Design the distance piece that keeps a worm gear and a taper roller bearing apart on a reducer's output shaft, turning with them at 175 rpm in oil at up to 93 °C. Measured from the gear's middle plane, the hub ends at 18 mm, with a flat face from 33.6 to 48 mm in diameter cut by a 6.35 mm wide keyway that reaches 19 mm from the axis, and the bearing cone's flat back, 32 to 45.7 mm in diameter, must stand at 30.21 mm; between them the shaft is 31.9 mm in diameter up to 26.7 mm, then tapers to the 30 mm bearing seat. Gear and bearing are both pressed on from this end, the axial load is up to 3,000 N (990 N of gear thrust, the rest from the taper bearings under the sprocket's pull), and 1,000 pieces are needed a year.

The gear comes on from this end, so the shaft cannot have a fixed collar here. A loose ring does that job, and its length is the gap itself: 30.21 − 18 = 12.21 mm.

It is bored and parted from mild steel tube, which leaves little metal to remove, and the parted end is then faced. The two ends must be parallel, or the bearing cone would be pressed up against a tilted face.

The 32.15 mm bore slides over the 31.9 mm shaft with 0.125 mm to spare all round, which keeps the ring near centre without a press fit. The 40 mm outside reaches 0.7 mm past the corners of the gear's keyway, so the contact ring is unbroken there, and it stays within the flat back of the cone.

The smaller contact is at the gear, about 355 mm² after the hub's chamfer and keyway. The load presses it with 3,000 / 355 = 8 MPa, which is light for this steel.

The part in OpenSCAD (millimetres):

```openscad
// Gear spacer. z = 0 is the end against the bearing cone, 30.21 mm from the gear's middle plane; z runs toward the gear.

$fn = 96;

GEAR_FACE = 46;
// shim leaves of 0.010, 0.005 and 0.003 in
THICK = 0.25;
MEDIUM = 0.13;
THIN = 0.08;
SHIM = THICK + MEDIUM + THIN;
HUB_W = 36;
HUB_BORE = 32;
GEAR_BEARING_WIDTH = 17.25;
GEAR_CARRIER_CUP_Z = 1;
SPACER_D = 40;
GEAR_CONE = GEAR_FACE + SHIM + GEAR_CARRIER_CUP_Z - GEAR_BEARING_WIDTH;
SPACER_L = GEAR_CONE - HUB_W / 2;
SPACER_BORE = HUB_BORE + 0.15;
eps = 0.01;

module spacer() {
    difference() {
        cylinder(d = SPACER_D, h = SPACER_L);
        translate([0, 0, -eps])
            cylinder(d = SPACER_BORE, h = SPACER_L + 2 * eps);
    }
}

spacer();
```
